Six lines, 2 to 6 mm thick, leave a wafer stage through a slot in its base, and a pull on any of them must not reach the instruments inside. The datum is the slot's floor, midway between two M4 threads 40 mm apart across it. The slot is 52 mm wide and 5.5 mm deep; the lines lie in grooves within 13 mm of the middle, and all their tops stand 0.9 mm above the floor. A glued-in rubber pad, 26 mm wide and 3 mm thick, is to press 0.6 mm onto them. A moving platform begins 20 mm inward of the screws, and the base's edge is 17 mm outward. The button heads are 7.6 mm wide and 2.2 mm high. One per stage, 100 a year.

The pad's squeeze should come from the metal and not from the fitter's hand, so the clamp closes hard on the slot's floor. A channel 3.3 mm deep then leaves the pad's face 0.3 mm above the floor, and the lines press 0.9 - 0.3 = 0.6 mm into it. The channel is 30 mm wide, which gives the rubber 2 mm on each side to bulge.

I make the bar 34.6 mm long, nearly the full way from platform to edge, for the most grip. It is 51.6 mm wide, for 0.2 mm of play on each side, and 5.5 mm high, flush with the base. That leaves a 2.2 mm roof over the pad. The screw heads sink into bores 2.4 mm deep in the solid sides.

It is milled from 6061-T6 in two set-ups and nickel-plated.

The model, in FreeCAD:

```python
"""Cable clamp."""

import FreeCAD as App
import Part
from FreeCAD import Vector
import math

CLEAR = {2.5: 2.9, 3: 3.4, 4: 4.5, 5: 5.5, 6: 6.6}  # clearance holes
EDGE = 0.5  # chamfer on the base's outer edges; the bar stops short of it
BASE_W = 375
BASE_H = 15
CORNER_CUT = 75
EXIT_W, EXIT_IN, EXIT_Z, EXIT_SCREW, EXIT_PLAY = 52, 177, 9.5, (195, 20), 0.2
EXIT_OUT = (BASE_W - CORNER_CUT) / math.sqrt(2)
EXIT_BORE = 8
EXIT_BORE_DEPTH = 2.4
EXIT_L = EXIT_OUT - EDGE - EXIT_IN
RUBBER_ROOM = (30, 3.3)
EXIT_HOLES = [(EXIT_SCREW[0], s * EXIT_SCREW[1]) for s in (-1, 1)]

x0 = EXIT_IN - EXIT_SCREW[0]
width = EXIT_W - 2 * EXIT_PLAY
height = BASE_H - EXIT_Z

clamp = Part.makeBox(EXIT_L, width, height, Vector(x0, -width / 2, 0))
cuts = [Part.makeBox(EXIT_L + 2, RUBBER_ROOM[0], RUBBER_ROOM[1] + 1,
                     Vector(x0 - 1, -RUBBER_ROOM[0] / 2, -1))]
for _, y in EXIT_HOLES:
    cuts.append(Part.makeCylinder(CLEAR[4] / 2, height + 2, Vector(0, y, -1)))
    cuts.append(Part.makeCylinder(EXIT_BORE / 2, EXIT_BORE_DEPTH + 1,
                                  Vector(0, y, height - EXIT_BORE_DEPTH)))
for tool in cuts:
    clamp = clamp.cut(tool)

result = clamp.removeSplitter()
Part.show(result)
```
